An idler gear in a robot's wrist turns on this pin. Tooth play is set by moving the idler's axis after assembly, and again in service.

Datum: the wrist housing's outer face, depth inward.

- Outer wall: 0 to 13.5 mm. Inner wall: 24.5 to 32 mm. Both can be bored to suit, up to 10 mm.
- Idler: 14 to 24 mm deep, on a needle bearing for an 8 mm shaft, whose rollers run straight on the pin.
- The pin goes in from the outer face, through the idler, and is reached only from there with a screwdriver.
- The idler's axis must move at least 0.1 mm either way.
- An M5 set screw presses on the pin 6.5 mm from the outer face.
- Load on the idler: 590 N in work, up to 3 kN at the drive's peak.
- Greased. 1,000 a year.

Turning an eccentric moves the idler without any slide or extra part. The 8 mm journal stands 0.2 mm off the axis of the pin's ends. A quarter turn from the middle therefore shifts the idler 0.2 mm either way.

The three diameters step down inward: a 10 mm head, the journal and a 6 mm tip. Even with the offset, the pin slides in from one side. The journal is 11 mm long and the pin 29 mm, so its tip ends inside the inner wall.

Taken as a beam over 11 mm, the journal sees 590 × 11 / 4 / 50 = 32 MPa, and about 165 MPa at 3 kN. Needles need a hard track, so I use 100Cr6, turned, hardened to 60 HRC and ground. The bearing takes an 8 h6 shaft, so the journal is ground to 7.991 to 8.000 mm and drawn at 7.995 mm. At 8.01 mm, 0.01 mm over the top limit, it would leave the needles little or no play. A slot 1.5 mm wide and 2 mm deep takes the screwdriver.

The model, in OpenSCAD:

```openscad
// Idler pin. z = 0 is the tip's end, 29 mm deep in the housing; z runs outward, to the slotted end at the housing's outer face.

$fn = 96;
eps = 0.01;

FIT = 0.02;  // off a spigot that slides into an H7 seat
WAVE17_REACH = 29;
WAVE17_END = 16;
NEEDLE_BEARING_BORE = 8;  // shaft diameter, inside the needles
HUB_END_Y = 89;
GEAR6_W = 10;
PIN_THROW = 0.2;
WRIST_W = 116;
CHANNEL = 52;
OUTPUT6_Y = HUB_END_Y - WAVE17_END - WAVE17_REACH;
GEAR6_Y = OUTPUT6_Y - GEAR6_W;
PIN_Y = CHANNEL / 2 + 3;
PIN_HEAD_D = 10;
PIN_TIP_D = 6;
PIN_SLOT = [1.5, 2];  // width, depth

// its journal, and its length
PIN_Z0 = GEAR6_Y - 0.5 - PIN_Y;
PIN_Z1 = OUTPUT6_Y + 0.5 - PIN_Y;
PIN_L = WRIST_W / 2 - PIN_Y;

tip = (PIN_TIP_D - FIT / 2) / 2;
head = (PIN_HEAD_D - FIT / 2) / 2;

module rod(d, h0, h1) {
    translate([0, 0, h0])
        cylinder(d = d, h = h1 - h0);
}

module pin() {
    difference() {
        union() {
            rotate_extrude()
                polygon([
                    [0, 0], [tip - 0.4, 0], [tip, 0.4],
                    [tip, PIN_Z0 + eps], [0, PIN_Z0 + eps]
                ]);

            // the journal is ground to h6
            translate([0, -PIN_THROW, 0])
                rod(NEEDLE_BEARING_BORE - 0.005, PIN_Z0, PIN_Z1 + eps);

            rod(2 * head, PIN_Z1, PIN_L);
        }

        translate([-PIN_HEAD_D, -PIN_SLOT[0] / 2, PIN_L - PIN_SLOT[1]])
            cube([2 * PIN_HEAD_D, PIN_SLOT[0], PIN_SLOT[1] + eps]);
    }
}

pin();
```
